This housing encloses a small planetary gear stage and bolts it to a machine. Measured from its rear face, the machine face is at 31 mm: 42 mm square, with four M3 screws on a 50 mm circle at the corners, put in from behind. Three planets of module 0.4, 27 teeth and 7 mm width orbit at 9 mm radius, centred at 13 mm, and need a fixed ring of 72 teeth; each presses on it with 88 N at peak. A Ø35 boss is pressed into the front, 8 mm deep, over a backing ring 0.5 mm thick. A bearing of 32 mm outside and 4 mm width starts at 3.5 mm, with a 0.3 mm shim and then a 1.2 mm circlip behind it, the circlip from 2 mm. An adapter enters the same bore by 1.7 mm and is held by four M2.5 screws on a 40 mm circle, 17 degrees off the diagonals. We need 10,000 a year.

The teeth need steel, and cutting them in the housing saves a separate ring and its fit. I use 42CrMo4. At 10,000 a year investment casting pays, because the rounded corners and the four screw channels come nearly finished. Seats are turned and ground, and the ring is broached and hardened.

The teeth run from 9 to 17 mm, 0.5 mm past the planets at each end. Reliefs of Ø30.4 on both sides clear the Ø29.8 tooth roots, so the broach runs out freely.

The Ø7 channels pass the 5.5 mm screw heads and stop at a flange 4 mm thick. Its corners are Ø56, which leaves 1.3 mm outside each Ø3.4 hole; behind it they drop to Ø49. Round the boss the wall is 3.5 mm at the flats. The M2.5 threads, 7.5 mm deep, keep 3.5 mm from the channels and 2 mm from the flats.

The model, in build123d:

```python
"""Gear housing."""

import math
from build123d import *

EDGE = 0.3  # lead-in on bores, spigots and shaft ends
PITCH = {2: 0.4, 2.5: 0.45, 3: 0.5, 4: 0.7, 6: 1}  # ISO metric coarse
TAP_DRILL = {2: 1.6, 2.5: 2.05, 3: 2.5, 4: 3.3, 6: 5}
CLEARANCE = {2: 2.2, 2.5: 2.7, 3: 3.4, 4: 4.5}
DRILL_ANGLE = 140
RUN_OUT = 3  # pitches of drilled hole under a blind thread
BEARING_6705 = (25, 32, 4)
CLIP_32 = (33.7, 1.2, 3.2, 5.4, 2.5, 6.6)
CLIP_PLAY = 0.1
MODULE, PRESSURE_ANGLE = 0.4, 20
BACKLASH, RING_BACKLASH = 0.016, 0.02  # at the sun, and at the ring, which warps more in hardening; with the play of the planets' needle bearings the output has 11 arcmin, 15 at most
RING_PLAY = RING_BACKLASH - BACKLASH / 2  # what the ring's gaps are wider by
SUN_TEETH = 18
PLANET_TEETH = 27
RING_TEETH = SUN_TEETH + 2 * PLANET_TEETH
RING_TIP_D, RING_ROOT_D = 28.1, MODULE * (RING_TEETH + 2.5)
GEAR_SQUARE, GEAR_CORNER_D, GEAR_WAIST_D = 42, 56, 49
HOUSING_L, HOUSING_FLANGE_T, HOUSING_FILLET = 31, 4, 0.6
MOUNT_PCD, CHANNEL_D = 50, 7  # output face of the 42 mm gearhead class: four M3 clearance holes
HOUSING_CLIP_Z = 2
SHIM_T = 0.3
RING_FLOAT = 0.3
BACKING = (25, 34.9, 0.5)  # DIN 988, under the pilot boss and behind the outer ring of the output bearing inside it
RING_FROM, RING_TO, RING_RELIEF_D = 9, 17, 30.4
BOSS_SEAT_D, BOSS_SEAT_L = 35, 8
JOIN_SCREW, JOIN_PCD, JOIN_ANGLE, JOIN_THREAD_L = 2.5, 40, 62, 7.5  # the adapter's four screws
CARRIER_Z = HOUSING_CLIP_Z + CLIP_32[1] + SHIM_T
BOSS_Z = HOUSING_L - BOSS_SEAT_L
BACKING_Z = BOSS_Z - BACKING[2]
HOUSING_SHOULDER_Z = CARRIER_Z + BEARING_6705[2] + RING_FLOAT
HOUSING_BORE = [
    (BEARING_6705[1], 0, EDGE), (BEARING_6705[1], HOUSING_SHOULDER_Z), (RING_RELIEF_D, HOUSING_SHOULDER_Z), (RING_RELIEF_D, RING_FROM),
    (RING_TIP_D, RING_FROM, EDGE), (RING_TIP_D, RING_TO, EDGE),
    (RING_RELIEF_D, RING_TO), (RING_RELIEF_D, BACKING_Z), (BOSS_SEAT_D, BACKING_Z), (BOSS_SEAT_D, HOUSING_L, EDGE)]


def polar(radius, angle):
    return radius * math.cos(math.radians(angle)), radius * math.sin(math.radians(angle))


def bore_profile(points):
    """The (diameter, z) corners of a bore, with its chamfers written out."""
    return chamfered([(2 * GEAR_CORNER_D, points[0][1]), *points, (2 * GEAR_CORNER_D, points[-1][1])])[1:-1]


def chamfered(points):
    out = []
    for k, (d, z, *size) in enumerate(points):
        if not size:
            out.append((d, z))
            continue
        for near in (points[k - 1], points[k + 1]):
            way = Vector((near[0] - d) / 2, near[1] - z).normalized() * size[0]
            out.append((d + 2 * way.X, z + way.Y))
    return out


def half_section(corners):
    """The sketch of a closed (diameter, z) outline, to be revolved about z."""
    with BuildSketch(Plane.XZ) as section:
        Polygon(*[(d / 2, z) for d, z in corners], align=None)
    return section.sketch


def to_axis(corners):
    return half_section([(0, corners[0][1]), *corners, (0, corners[-1][1])])


def band(d0, d1, z0, z1):
    return half_section([(d0, z0), (d1, z0), (d1, z1), (d0, z1)])


def tapped_hole(size, length):
    """A blind thread from z = 0 downward, over its drilled run-out."""
    drill, bottom = TAP_DRILL[size], length + RUN_OUT * PITCH[size]
    point = drill / 2 / math.tan(math.radians(DRILL_ANGLE / 2))
    with BuildPart() as hole:
        revolve(half_section([(0, 0), (size, 0), (size, -length), (drill, -length), (drill, -bottom), (0, -bottom - point)]), Axis.Z)
    return hole.part


def tooth_flank(teeth, tip_d, root_d, play, steps):
    """(radius, half angle) up an involute flank; play is taken off the tooth's thickness."""
    pitch_r, pressure = MODULE * teeth / 2, math.radians(PRESSURE_ANGLE)
    base_r = pitch_r * math.cos(pressure)
    low = max(base_r, root_d / 2)
    involute = lambda angle: math.tan(angle) - angle
    half = (math.pi * MODULE / 2 - play) / 2 / pitch_r + involute(pressure)
    return [(r, math.degrees(half - involute(math.acos(base_r / r)))) for r in (low + (tip_d / 2 - low) * k / steps for k in range(steps + 1))]


def gear_outline(teeth, tip_d, root_d, play):
    """A spur gear with a tooth on +x."""
    flank, step = tooth_flank(teeth, tip_d, root_d, play, 2), 360 / teeth
    (foot_r, foot), (tip_r, tip) = flank[0], flank[-1]
    with BuildSketch() as gear:
        with BuildLine():
            for at in (k * step for k in range(teeth)):
                for side in (-1, 1):
                    ThreePointArc(*[polar(r, at + side * angle) for r, angle in flank])
                    if foot_r > root_d / 2:
                        Line(polar(root_d / 2, at + side * foot), polar(foot_r, at + side * foot))
                ThreePointArc(*[polar(tip_r, at + angle) for angle in (-tip, 0, tip)])
                ThreePointArc(*[polar(root_d / 2, at + angle) for angle in (foot, step / 2, step - foot)])
        make_face()
    return gear.sketch


def level(edges, z):
    return edges.filter_by_position(Axis.Z, z - 0.01, z + 0.01).filter_by(lambda edge: edge.bounding_box().size.Z < 0.01)


def housing_body(stock=0):
    """The housing's outside; stock lies on its flats and ends."""
    neck = HOUSING_L - HOUSING_FLANGE_T
    with BuildPart() as channel:
        revolve(band(0, CHANNEL_D, -1 - stock, neck), Axis.Z)
        fillet(level(channel.edges(), neck), HOUSING_FILLET)
    with BuildPart() as body:
        revolve(to_axis([(GEAR_WAIST_D, -stock), (GEAR_WAIST_D, neck), (GEAR_CORNER_D, neck), (GEAR_CORNER_D, HOUSING_L + stock)]), Axis.Z)
        Box(GEAR_SQUARE + 2 * stock, GEAR_SQUARE + 2 * stock, 3 * HOUSING_L, mode=Mode.INTERSECT)
        with PolarLocations(MOUNT_PCD / 2, 4, 45):
            add(channel.part, mode=Mode.SUBTRACT)
    return body.part


with BuildPart() as housing:
    add(housing_body())
    revolve(to_axis(bore_profile(HOUSING_BORE)), Axis.Z, mode=Mode.SUBTRACT)
    revolve(band(0, CLIP_32[0], HOUSING_CLIP_Z, HOUSING_CLIP_Z + CLIP_32[1] + CLIP_PLAY), Axis.Z, mode=Mode.SUBTRACT)
    ring = gear_outline(RING_TEETH, RING_ROOT_D, RING_TIP_D - 0.1, -RING_PLAY)
    extrude(ring, amount=HOUSING_L, dir=(0, 0, 1), mode=Mode.SUBTRACT)
    with Locations((0, 0, HOUSING_L)), PolarLocations(MOUNT_PCD / 2, 4, 45):
        Hole(CLEARANCE[3] / 2, HOUSING_FLANGE_T + 1)
    with PolarLocations(JOIN_PCD / 2, 4, JOIN_ANGLE):
        add(tapped_hole(JOIN_SCREW, JOIN_THREAD_L), rotation=(180, 0, 0), mode=Mode.SUBTRACT)

result = housing.part
```
